Design the shaft of a direct-drive drone motor, 400 a year. Heights are from the lower face of the lower bearing.

Two 6003 bearings (17 mm bore, 10 mm wide) sit at 0 to 10 and 27 to 37 mm, with a loose spacer between their inner rings. Above them is the aluminium rotor bell, with a 17 mm bore from 37 to 54 mm, chamfered 0.5 mm at its top; it must be fixed to the shaft for good and run true. The propeller hub is screwed to the bell's top at 54 mm and has a recess, 24 mm wide and 3.5 mm deep, to centre it on the shaft.

From below, a 22 mm washer with an M6 x 12 screw, 3 mm thick, has to clamp both inner rings against the bell. Up to 500 N of thrust lifts the bell; the torque goes from bell to hub, not through you. 2,700 rpm at most, outdoors, no maintenance.

Thrust tries to pull the bell off the shaft, and I don't want to rely on a press fit alone. So the shaft has a head, 23.96 mm across and 3 mm high, that lies on top of the bell: lift pushes against solid metal. The same head centres the hub in its 24 mm recess.

Below it, the seat in the bell is 17.05 mm, a 0.05 mm press that keeps the rotor true. The bearing journal is 17.005 mm, a light fit for the inner rings. A short cone joins the two and leads the seat into the bell's bore.

The lower end stops 0.3 mm inside the bearing's face. The washer therefore bears on the inner ring, not on the shaft, and clamps rings, spacer and bell together. The M6 thread is 12 mm deep.

It is turned from 420 stainless, which resists rain, and journal and seat are then ground. The corner under the head is drawn sharp; the wheel may leave a radius of up to 0.3 mm there, which the chamfer of the bell's bore clears.

CAD program (FreeCAD, mm):

```python
"""Motor shaft. Heights here are from the motor's foot, 9 mm below the lower face of the lower bearing."""

import FreeCAD as App
import Part
from FreeCAD import Vector

PITCH = {3: 0.5, 4: 0.7, 5: 0.8, 6: 1, 8: 1.25}
LEAD_IN = 0.5
PIN_PLAY = 0.04
BEARING = (17, 35, 10)
JOURNAL_D = 17.005
BEARING_Z = (9, 36)
SHAFT_HEAD = (24, 3)
SHAFT_PRESS = 0.05
HUB_Z = 63
UP = Vector(0, 0, 1)


def holes(shape, points, way, diameter, depth):
    return shape.cut([Part.makeCylinder(diameter / 2, depth, point, way) for point in points])


def tapped(shape, points, way, size, depth):
    """Blind threads, drilled three pitches deeper."""
    shape = holes(shape, points, way, size, depth)
    return holes(shape, points, way, round(size - PITCH[size], 1), depth + 3 * PITCH[size])


def spin(profile):
    """Revolves (radius, height) corners about z."""
    corners = [Vector(radius, 0, height) for radius, height in profile]
    face = Part.Face(Part.makePolygon(corners + corners[:1]))
    return face.revolve(Vector(0, 0, 0), UP, 360)


SHAFT_THREAD, SHAFT_SHORT = 12, 0.3  # the retainer clamps both inner rings and their spacer against the bell


def shaft_profile():
    journal, press, head, foot = JOURNAL_D / 2, (BEARING[0] + SHAFT_PRESS) / 2, (SHAFT_HEAD[0] - PIN_PLAY) / 2, BEARING_Z[0] + SHAFT_SHORT
    step, top = BEARING_Z[1] + BEARING[2] + 1, HUB_Z + SHAFT_HEAD[1]
    return [(0, foot), (journal - LEAD_IN, foot), (journal, foot + LEAD_IN), (journal, step), (press, step + 1), (press, HUB_Z), (head, HUB_Z), (head, top - LEAD_IN), (head - LEAD_IN, top), (0, top)]


shaft = spin(shaft_profile())
shaft = tapped(shaft, [Vector(0, 0, BEARING_Z[0] + SHAFT_SHORT)], UP, 6, SHAFT_THREAD)

result = shaft
Part.show(result)
```
